Two mast rails face each other with their open sides, and the edges of their rear flanges are 498 mm apart. The flanges are 16 mm thick. At three heights in the upper half something must hold the pair parallel. A fork carriage travels between the rails and comes within 40 mm of their rear faces, and hoses hang only 5 mm behind those faces. When the load stands 60 mm off centre, the carriage's rollers twist the pair sideways with 0.94 kN m. We make 120 masts a year, so 360 pieces.

With hoses 5 mm behind, the bar can't lie across the back of the rails; it has to fit between their flanges. That makes it 498 mm long and 15 mm thick, so it hides within the 16 mm flange and leaves 25 mm to the carriage.

Its height does the work, because the rails rack in the plane of the bar. At 70 mm the section modulus is 15 x 70² / 6 = 12,250 mm³. If a single bar end had to take the whole twist, it would see 77 N/mm².

Those are the sizes of ordinary flat bar in S355, so the part is one saw cut at each end. It has no holes and no right way round. Square ends butt against the flange edges and are welded there.

CAD program (build123d, mm):

```python
"""Cross bar."""

from build123d import *

RAIL_H = 56
RAIL_GAP = 4
OUTER_X = 425
INNER_X = OUTER_X - 2 * (RAIL_H + RAIL_GAP)
INNER_TIE_T = 15
CROSS_BAR_H = 70


def block(x0, x1, y0, y1, z0, z1, mode=Mode.ADD):
    with Locations(((x0 + x1) / 2, (y0 + y1) / 2, (z0 + z1) / 2)):
        Box(abs(x1 - x0), abs(y1 - y0), abs(z1 - z0), mode=mode)


with BuildPart() as part:
    block(RAIL_H - INNER_X, INNER_X - RAIL_H, 0, CROSS_BAR_H, 0, INNER_TIE_T)

result = part.part
```
